We need the piece that joins a small walking robot's deck to its two legs; 100 a year, used indoors.

Measure x forward from the robot's middle and z up from the hip roll axes, which run fore and aft 65 mm apart.

- Deck: underside at z = 41.4, 3.4 mm holes at x ±20, y ±12, and a rib 4 wide and 1.2 high along the centreline.
- Each leg, front: a servo horn with its front face at x = 21.5. Hub 7.2 mm across, from x = 17.8; arm 1.5 thick, pointing to the robot's middle, tapering from 5.4 to 3.6 wide, tip centre 16 from the axis. The shaft takes an M2 screw.
- Each leg, rear: the hip block ends at x = −17.5. A 4.5 mm steel sleeve, fitted last, runs on to −25.9 under a 5.7 mm screw head. A lug reaches x = −21.7, starting 7.5 below the axis; a servo ear beside it reaches x = −21.05, starting 6.1 below.

Legs arrive with horns on, and roll 15° inward and 40° outward. Servo leads rise between the legs and the deck. Worst load on one hip: 3 N and 0.10 N m of roll torque.

Each leg has to hang between two arms and still go in with its horn fitted. Block and horn measure 39.0 mm; the opening is 39.7 mm at the horn collar, so the leg rises behind the collar and moves forward into the horn's pocket. The rear sleeve then closes the joint in a 4.7 mm bore, with its screw head sunk in the arm.

The arms are 11 mm high with round ends, which keeps them 2 mm above the lug and, as the leg goes in, 0.6 mm above the servo ear. Counting only the 4.8 mm of front arm left beside the horn pocket, and taking force and torque to add up, the root sees at most (3 × 25.5 + 100) / 97 mm³ = 1.8 MPa. Printed PLA is ample, and at 100 a year it needs no tool.

It prints upside down on the deck face, so the arms bend along their layers; they need supports. Ribs in the pocket take up the horn's play. The shoulders leave a 27 mm gap on each side for the leads. A 4.3 mm groove locates the deck, between four 2.5 mm pilots for thread-forming M3 screws.

CAD program (build123d, mm):

```python
"""Pelvis. Two T-shaped legs under an arch; their arms straddle the hip housings.

Here z is measured from the floor: the hip roll axes, the brief's z = 0, lie at HIP_Z = 94.15.
"""

from math import cos, radians
from build123d import *

def both(half):
    return (-half, half)


SERVO_W = 12.2
SHAFT_SCREW_SEAT = 16.3  # an M2 x 6 ends 0.5 over the floor of the shaft's thread
HORN_HUB_D = 7.2
HORN_TOP = 15
HORN_T = 1.5
HORN_ROOT_W, HORN_TIP_W, HORN_REACH = 5.4, 3.6, 16  # reach: to the centre of the tip
HORN_PLAY = 0.15
LEAD_IN = 0.4
GRIP = 0.04  # by which a pair of crush ribs is tight on the horn
RIB_R, RIB_RAMP = 0.6, 0.7  # crush ribs take up the horn's play in its pocket
M2_CLEAR = 2.2
M3_PILOT = 2.5
SCREW_HEAD_SEAT = 4.5
PILOT_DEPTH = 8
SLEEVE_L = 10
PIVOT_BORE = 4.7
PIVOT_HEAD_SEAT, END_PLAY = 6.2, 0.15  # play: between the rear arm and its screw's head
HIP_Y = 32.5  # hip roll axes from the middle
SEAT_X = 6.5  # face of the hip housing on which the roll servo's ears lie
STACK = SERVO_W  # the two servos of a block lie on one another
THIGH = 41
ANKLE_Z = 29.5
RIGHT_ROLL = 5
RIGHT_PITCH = 9
LEG_DROP = (2 * STACK + THIGH * cos(radians(RIGHT_PITCH))) * cos(radians(RIGHT_ROLL))
HIP_Z = ANKLE_Z + LEG_DROP
HIP_BOX_REAR = -24
REAR_SLEEVE_SEAT = 1.6
PELVIS_X = (-27.7, 26.3)
ARCH_X, ARCH_TOP, ARCH_R = (-21.3, 19.8), 120, 16
ARM_R, NECK_HALF, NECK_FILLET, PELVIS_EDGE = 5.5, 7, 2, 0.7
SHOULDER_L, SHOULDER_HALF, SHOULDER_Z = 13.4, 21.5, 122
HORN_COLLAR_D, HORN_COLLAR_X = 10, 18.4
ARM_SCREW_X = SEAT_X + SHAFT_SCREW_SEAT + 2  # for an M2 x 8
REAR_SLEEVE_X = SEAT_X + HIP_BOX_REAR + REAR_SLEEVE_SEAT  # where a rear sleeve stands on its insert
DECK_Z = (135.5, 137.5)
DECK_SCREWS = [(x, y) for x in (-20, 20) for y in (-12, 12)]
KEY_W, KEY_H, KEY_PLAY = 4, 1.2, 0.15  # locates the deck on the pelvis
CUT = Mode.SUBTRACT
STAND = (Align.CENTER, Align.CENTER, Align.MIN)
X, Y, Z = Vector(1, 0, 0), Vector(0, 1, 0), Vector(0, 0, 1)


def side_plane(y):
    """Sketches in (x, z); it extrudes toward -y."""
    return Plane.XZ.offset(-y)


def front_plane(x):
    """Sketches in (y, z); it extrudes toward +x."""
    return Plane.YZ.offset(x)


def block(xs, ys, zs, mode=Mode.ADD):
    """A box between the given faces."""
    with Locations(tuple(sum(span) / 2 for span in (xs, ys, zs))):
        Box(*(abs(b - a) for a, b in (xs, ys, zs)), mode=mode)


def boss(at, way, d, length, mode=Mode.ADD):
    with Locations(Plane(at, z_dir=way)):
        Cylinder(d / 2, length, align=STAND, mode=mode)


def bore(at, way, d, depth):
    """A hole with a lead-in at its mouth."""
    with Locations(Plane(at, z_dir=way)):
        Cylinder(d / 2, depth, align=STAND, mode=CUT)
        Cone(d / 2 + LEAD_IN, d / 2, LEAD_IN, align=STAND, mode=CUT)


def crush_rib(start, way, length, out, play):
    """A round rib along way, with a ramp at each end. It starts on the face that it grips; out points from there to the pocket's wall, play away."""
    foot = RIB_R - play - 0.1
    with BuildSketch(Plane(Vector(start) + out * (RIB_R - GRIP / 2), x_dir=out, z_dir=out.cross(way))) as section:
        Polygon((0, 0), (foot, 0), (RIB_R, RIB_RAMP), (RIB_R, length - RIB_RAMP), (foot, length), (0, length), align=None)
    revolve(section.sketch, Axis(Vector(start) + out * (RIB_R - GRIP / 2), way))


def horn_outline(plane, play=0.0):
    """Hub and arm of a horn; the arm lies along the plane's x."""
    root, tip = HORN_ROOT_W / 2 + play, HORN_TIP_W / 2 + play
    with BuildSketch(plane) as shape:
        Polygon((0, -root), (HORN_REACH, -tip), (HORN_REACH, tip), (0, root), align=None)
        Circle(HORN_HUB_D / 2 + play)
        with Locations((HORN_REACH, 0)):
            Circle(tip)
    return shape.sketch


def horn_pocket(floor, toward, arm, depth):
    """The seat of a horn, open toward the servo, with a lead-in round the hub and crush ribs on both sides of hub and tip."""
    extrude(horn_outline(Plane(floor, x_dir=arm, z_dir=toward), HORN_PLAY), depth, dir=toward, mode=CUT)
    bore(Vector(floor) + toward * depth, -toward, HORN_HUB_D + 2 * HORN_PLAY, depth)
    for out in (arm.cross(toward), toward.cross(arm)):
        for reach, width in ((0, HORN_HUB_D), (HORN_REACH, HORN_TIP_W)):
            crush_rib(Vector(floor) + arm * reach + out * width / 2 - toward * RIB_RAMP, toward, HORN_T + RIB_RAMP, out, HORN_PLAY)


rear, front = PELVIS_X
top = DECK_Z[0]
with BuildPart() as pelvis:
    with BuildSketch(front_plane(rear)) as tee:
        with Locations((0, HIP_Z)):
            SlotCenterToCenter(2 * HIP_Y, 2 * ARM_R)
        with Locations((0, (HIP_Z + top) / 2)):
            Rectangle(2 * NECK_HALF, top - HIP_Z)
        with Locations((0, (SHOULDER_Z + top) / 2)):
            Rectangle(2 * SHOULDER_HALF, top - SHOULDER_Z)
        fillet([v for v in tee.vertices() if abs(abs(v.X) - NECK_HALF) < 0.01], NECK_FILLET)
    extrude(amount=front - rear)
    chamfer([e for f in pelvis.faces().filter_by(Axis.X) for e in f.edges() if e.center().Z < top - 0.01], PELVIS_EDGE / 2)
    with BuildSketch(side_plane(2 * HIP_Y)):
        with Locations((sum(ARCH_X) / 2, HIP_Z - ARCH_R)):
            RectangleRounded(ARCH_X[1] - ARCH_X[0], 2 * (ARCH_TOP - HIP_Z + ARCH_R), ARCH_R)
    extrude(amount=4 * HIP_Y, mode=CUT)
    for s in (-1, 1):
        block((rear + SHOULDER_L, front - SHOULDER_L), (s * NECK_HALF, s * HIP_Y), (ARCH_TOP - ARCH_R, top), CUT)
        boss((HORN_COLLAR_X, s * HIP_Y, HIP_Z), X, HORN_COLLAR_D, ARCH_X[1] - HORN_COLLAR_X)
        horn_pocket((SEAT_X + HORN_TOP, s * HIP_Y, HIP_Z), -X, Y * -s, SEAT_X + HORN_TOP - HORN_COLLAR_X)
        boss((front, s * HIP_Y, HIP_Z), -X, M2_CLEAR, front - ARCH_X[1], CUT)
        boss((ARM_SCREW_X, s * HIP_Y, HIP_Z), X, SCREW_HEAD_SEAT, front - ARM_SCREW_X, CUT)
        head = REAR_SLEEVE_X - SLEEVE_L + END_PLAY  # the rear arm turns on a sleeve, the screw's head sunk in it
        boss((rear, s * HIP_Y, HIP_Z), X, PIVOT_HEAD_SEAT, head - rear, CUT)
        bore((head, s * HIP_Y, HIP_Z), X, PIVOT_BORE, ARCH_X[0] - head)
    block(PELVIS_X, both(KEY_W / 2 + KEY_PLAY), (top - KEY_H - 2 * KEY_PLAY, top), CUT)
    for x, y in DECK_SCREWS:
        bore((x, y, top), -Z, M3_PILOT, PILOT_DEPTH + 2)

result = pelvis.part
```
